Between the two lift-out baskets of a pool robot, one part must span the hull, surround the propeller and anchor the cable. From the propeller's axis and the tops of four hull posts at (±167.5, ±43.5): the blades sweep 62 mm across at 25 mm height; the cable's rubber neck, 21 mm thick, stands at x = 77.5, with a bead and a cable clamp that catch under an edge at 40 mm height; the basket rims are 76.6 mm apart at the foot and slightly wider above, with skirts to close on; and each basket's two spring tongues, at x = ±65, must catch under an edge at 38.6 mm height. The part's ends stand in a deck opening 348 mm wide, each over a carrying handle's lug, 72 mm wide, whose top lies 1.3 mm below the posts' tops. A grille cover 140 mm long and 2.5 mm thick lies flush on top, held at (±50, ±22), and two foam floats hang at x = ±126; users may pull the cable with 130 N, the part sits in sun and chlorinated water, and 10,000 are made a year.

A pull of 130 N at the cable bends the span with 130 × 90 × 245 / 335 = 8.6 N m. The part is therefore an arch of 385 mm radius with two keels that reach 26 mm below its top, 27 mm either side of the centre line. The skin is 2.5 mm thick. ASA suits the sun, and one injection moulding joins all the functions.

The duct is bored 65.2 mm at its foot, which leaves about 1.4 mm round the blades. It cuts through the keels, so the section beside it is the weakest and must be load-tested.

Four ears, 3 mm thick, reach under the basket rims to the posts, which hides the screws. A ledge along each side closes on the skirts, and notches give the tongues their edge. The top is sunk 2.6 mm for the grille cover. A collar with a 21.2 mm bore takes the cable's neck, and two posts carry the floats.

The part in CadQuery (millimetres):

```python
"""Bridge. z counts up from the pool floor: the tops of the hull posts, from which the brief gives heights, lie at z = 182."""

import math
import cadquery as cq

WALL = 2.5
BIG, SMALL = 3.5, 2.9  # tapping screws, A4
PILOT, CLEAR, BOSS = {BIG: 2.7, SMALL: 2.3}, {BIG: 3.9, SMALL: 3.3}, {BIG: 7.4, SMALL: 6.2}
OPENING = (174, 159.5, 3000, 880, 40)
LUG_T = 3.6
HANDLE_LUGS = [(0, 72, 177), (100, 20, 183.5)]
LEDGE_W = 3  # round each opening, for the basket's skirt to close on
BRIDGE_Y, BRIDGE_Z, BRIDGE_R, COVER_X, SKIRT_H = 38, 237, 385, 70, 15
GRILLE_D = 65
DUCT_Z = 199
NECK_X = 77.5
NECK_D = 21
COVER_SCREW, COVER_BOSS_Z, COLLAR_FOOT_Z = (50, 22), 223, 222
BRIDGE_SCREW, EAR_X, EAR_Z, EAR_L, EAR_T, KEEL_Y, KEEL_H = (167.5, 43.5), 162, 182, 5, 3, 27, 26
FLOAT_X, FLOAT_Z = (100, 152), 185
DOME = [(30, 239.5, 199), (60, 240, 200.5), (90, 236.5, 202.5), (120, 229, 204.5), (146, 218.5, 207), (170, 206, 205)]  # y, z in the middle, z at x = 185
NOTCH_X = 65
NOTCH_W = 9.4
CATCH_Z = 220.6


def four(x, y):
    return [(a * x, b * y) for a in (-1, 1) for b in (-1, 1)]


def rod(d, z0, z1, points=((0, 0),), draft=0):
    """Bosses or pins, d across at z0, that narrow toward z1."""
    h = abs(z1 - z0)
    low, high = d / 2, d / 2 - h * math.tan(math.radians(draft))
    if z1 < z0:
        low, high = high, low
    foot = cq.Vector(0, 0, min(z0, z1))
    solid = cq.Solid.makeCone(low, high, h, foot) if draft else cq.Solid.makeCylinder(d / 2, h, foot)
    return cq.Workplane("XY").newObject([solid.moved(cq.Location((x, y, 0))) for x, y in points])


def pilot(size, mouth, end, points):
    """The cored holes for tapping screws."""
    return rod(PILOT[size] + 0.1, mouth, end, points, 0.6)


def pad(length, width, r, z0, z1, draft, points=((0, 0),)):
    """Blocks with round corners, as given at z0, that narrow toward z1."""
    outline = cq.Sketch().push(list(points)).rect(length, width).reset().vertices().fillet(r)
    return cq.Workplane("XY", origin=(0, 0, z0)).placeSketch(outline).extrude(z1 - z0, taper=draft)


def arch(x, side, mid, foot, y):
    """An outline across the pool at y, with an arc on top."""
    return (
        cq.Workplane("XZ", origin=(0, y, 0))
        .moveTo(-x, side)
        .threePointArc((0, mid), (x, side))
        .lineTo(x, foot)
        .lineTo(-x, foot)
        .close()
    )


def under_dome(depth):
    """All that lies more than depth under the top of a lid and its rim."""
    return cq.Solid.makeLoft([arch(185, side - depth, mid - depth, 10 - depth, y).val() for y, mid, side in DOME])


def skirt_z(dome, x, y):
    """How high the lower edge of a basket's skirt lies."""
    line = cq.Edge.makeLine(cq.Vector(x, y, 100), cq.Vector(x, y, 250))
    return max(v.Z for v in line.intersect(dome).Vertices())


def under_bridge(depth):
    """All that lies more than depth under the bridge's top."""
    r = BRIDGE_R - depth
    z = BRIDGE_Z - BRIDGE_R + math.sqrt(r * r - 190 ** 2)
    return arch(190, z, BRIDGE_Z - depth, 120, 80).extrude(160)


def recess(grow, depth):
    """The room for the grille cover, down to depth under the bridge's top."""
    return (
        cq.Workplane("XY", origin=(0, 0, 200))
        .box(2 * (COVER_X + grow), 100, 50, centered=(True, True, False))
        .cut(under_bridge(depth))
    )


def keel(y):
    """A deep rib that follows the bridge's arch."""
    c = BRIDGE_Z - BRIDGE_R
    top, bottom = BRIDGE_Z - 1, BRIDGE_Z - KEEL_H
    return (
        cq.Workplane("YZ")
        .polyline([(y - 0.85, top), (y + 0.85, top), (y + 0.55, bottom), (y - 0.55, bottom)])
        .close()
        .revolve(60, (0, c), (1, c))
        .rotate((0, 0, c), (0, 1, c), -30)
        .intersect(
            cq.Workplane("XY", origin=(0, 0, EAR_Z))
            .box(2 * (OPENING[0] - 1.5), 80, 250 - EAR_Z, centered=(True, True, False))
        )
    )


end, sunk, (screw_x, screw_y) = OPENING[0] - 0.6, WALL + 0.1, BRIDGE_SCREW
length, width = 2 * end, 2 * (BRIDGE_Y + 0.3)

bridge = pad(length, width, 3.5, 175, 245, 0.6).intersect(under_bridge(0))
room = (
    pad(length - 3.8, width - 3.8, 3.5 - 1.9, 174, 245, 0.6)
    .intersect(under_bridge(WALL))
    .cut(recess(WALL, sunk + WALL))
)
bridge = bridge.cut(room)

# A ledge along each side closes on the basket's skirt; it is narrower over the screws. The ends close on the handles' lugs
skirt = under_dome(SKIRT_H)
mid, side = [skirt_z(skirt, x, BRIDGE_Y + 0.5) - 0.03 for x in (0, 175)]
ledge = (
    pad(2 * (EAR_X - 1), LEDGE_W + 1.5, 1, 175, 230, 0.6, [(0, BRIDGE_Y + (LEDGE_W - 1.5) / 2)])
    .union(pad(2 * (end - 0.8), 3.4, 1, 176, 229, 0.6, [(0, BRIDGE_Y + 0.3)]))
    .cut(
        cq.Workplane("XY", origin=(0, 0, 170))
        .pushPoints([(-NOTCH_X, 40), (NOTCH_X, 40)])
        .rect(NOTCH_W - 0.2, 20)
        .extrude(70)
    )
    .intersect(arch(175, side, mid, 170, 50).extrude(20))
)
bridge = bridge.union(ledge).union(ledge.rotate((0, 0, 0), (0, 0, 1), 180))

# The four corners where the bridge is screwed down; the baskets' rims hide them
ear_y = BRIDGE_Y - 1.6
ear_room = (
    cq.Workplane("XY", origin=(0, 0, EAR_Z))
    .pushPoints(four((EAR_X + 180) / 2, (ear_y + 80) / 2))
    .rect(180 - EAR_X, 80 - ear_y)
    .extrude(200 - EAR_Z)
)
# In the bridge's skirt and ledge, where the baskets' tongues click in
catch_notches = pad(NOTCH_W + 0.8, 7.2, 1, CATCH_Z - 8, CATCH_Z, 3, four(NOTCH_X, BRIDGE_Y + 0.9))
bridge = (
    bridge.cut(recess(0.1, sunk))
    .cut(under_bridge(SKIRT_H).cut(ear_room))
    .cut(
        cq.Workplane("XY", origin=(0, 0, 160))
        .box(370, 140, HANDLE_LUGS[0][2] + LUG_T + 0.1 - 160, centered=(True, True, False))
    )
    .cut(catch_notches)
)

# Two keels, four ears, the duct round the propeller, the collar of the strain relief, cups for the grille cover, bosses for the floats
for s in (-1, 1):
    bridge = bridge.union(keel(s * KEEL_Y).cut(recess(1, sunk + 1)))
ear_in, ear_out = BRIDGE_Y - 1.2, screw_y + EAR_L
bridge = bridge.union(pad(10.8, ear_out - ear_in, 1, EAR_Z, EAR_Z + EAR_T, 1, four(screw_x, (ear_in + ear_out) / 2)))
posts = [(s * sum(FLOAT_X) / 2, 0) for s in (-1, 1)]
cups = four(*COVER_SCREW)
neck = [(NECK_X, 0)]
bridge = (
    bridge.union(under_bridge(sunk + 1).intersect(rod(GRILLE_D + 4, 240, DUCT_Z, draft=0.6)))
    .union(under_bridge(sunk + 1).intersect(rod(11.4, 235, COVER_BOSS_Z - 2, cups, 1)))
    .union(under_bridge(1).intersect(rod(NECK_D + 5, 235, COLLAR_FOOT_Z, neck, 1)).cut(recess(1, sunk + 1)))
    .union(under_bridge(1).intersect(rod(BOSS[BIG] - 0.4, FLOAT_Z, 230, posts, -0.6)))
)

vent = [(-COVER_X, 0)]
bridge = (
    bridge.cut(rod(GRILLE_D + 0.2, DUCT_Z - 1, 241, draft=0.6))
    .cut(rod(NECK_D + 0.2, 232, COLLAR_FOOT_Z - 1, neck, 0.6))
    .cut(rod(BOSS[SMALL] + 0.3, COVER_BOSS_Z, 240, cups, -1.5))
    .cut(rod(CLEAR[SMALL], 215, 230, cups))
    .cut(pilot(BIG, FLOAT_Z - 1, FLOAT_Z + 26, posts))
    .cut(rod(CLEAR[BIG], EAR_Z - 1, EAR_Z + EAR_T + 1, four(*BRIDGE_SCREW)))
    .cut(rod(3, 215, 240, vent))
    .cut(rod(12, 215, 240, vent).cut(under_bridge(0.8)))
)

result = bridge
```
